A pump motor sits in a unit that the owner lifts off; the pump stays behind. This is the motor's half of the clutch between them.

Datum: the lower end of the motor's upright shaft, 5 mm across, with a straight knurl on its last 7 mm.
- The pump's half is an acetal cup, 34 mm outside and at least 28.8 mm inside, with its rim at +8 mm and its floor at −9.5 mm.
- Eight ribs in the cup, 2.2 mm thick, reach from 9 mm radius to the wall. Their pointed tops slope from +3 mm inside to +7 mm outside.
- The unit comes straight down, at any angle of the shaft, and must engage unaided.
- The unit's floor is at +14 mm.
- Torque 0.06 N m at 2,500 rpm. The motor stands on rubber, so allow for some sideways shift.
- There is no earth: the shaft's end must be covered.

Yearly number: 30,000.

Torque is small: 0.06 N m at 11 mm radius is 5.5 N, shared by the vanes. Engagement and insulation decide the shape, and moulded nylon, which is tough and insulates, suits both.

Eight vanes, 2.2 mm thick, match the eight ribs. Their lower edges are pointed like a keel, so when they land on the ribs' points they slide off to one side. They reach to 13.3 mm radius, about 1 mm inside the cup's wall, and the hub is 4 mm inside the ribs' ends. The motor can therefore shift a little on its rubber without touching. The vanes go down to −3 mm, which gives several millimetres of overlap with the ribs.

The bore is 4.91 mm, for a press fit on the knurl, and wider at its mouth as a lead. It ends blind, with 3 mm of nylon under the shaft.

A disc 27 mm across, from +10 to +12 mm, joins the vanes at the top. It runs 2 mm above the cup's rim and 2 mm below the floor.

The part in FreeCAD (millimetres):

```python
"""Drive dog. Pressed on the knurl of the impeller motor's shaft; its pointed vanes find their way between the coupling's ribs."""

import math
import FreeCAD as App
import Part
from FreeCAD import Vector

DRAFT = 0.6  # least draft, degrees
PRESS = 0.045  # interference a side in moulded press fits
DOGS = 8
PUMP_MOTOR = dict(w=61, h=64, top=22, stack=40, rotor=30, coil=11, studs=48, bearing=16, shaft=5, length=46)  # shaded-pole frame 61


def outline(points):
    """A face through corners (x, y, z)."""
    corners = [Vector(*point) for point in points]
    return Part.Face(Part.makePolygon(corners + corners[:1]))


def turned(points):
    """A profile of (radius, height) corners, revolved."""
    return outline([(r, 0, z) for r, z in points]).revolve(Vector(0, 0, 0), Vector(0, 0, 1), 360)


def ring_of(shape, count):
    return [shape.rotated(Vector(0, 0, 0), Vector(0, 0, 1), k * 360 / count) for k in range(count)]


bore = PUMP_MOTOR["shaft"] / 2 - PRESS
dog = turned([(0, -3), (4.8, -3), (5, 10), (13.5, 10), (13.5, 12), (bore + 0.4, 12), (bore, 7.5), (bore, 0), (0, 0)])

vane = outline([(x, 2, z) for x, z in [(4, 10), (4.2, -3), (11, -3), (13, -1), (13.3, 10)]]).extrude(Vector(0, -4, 0))
keel = outline([(0, y, z) for y, z in [(0, -3.5), (2, 0.5), (2, 11), (-2, 11), (-2, 0.5)]]).extrude(Vector(15, 0, 0))

# full width at the flange, narrowing by the draft toward the tip
tip = 1.1 - 13 * math.tan(math.radians(DRAFT))
taper = outline([(0, -tip, -3), (0, tip, -3), (0, 1.1, 10), (0, -1.1, 10)]).extrude(Vector(14, 0, 0))

vane = vane.common(taper).common(keel)
dog = dog.multiFuse(ring_of(vane, DOGS)).removeSplitter()

result = dog
Part.show(result)
```
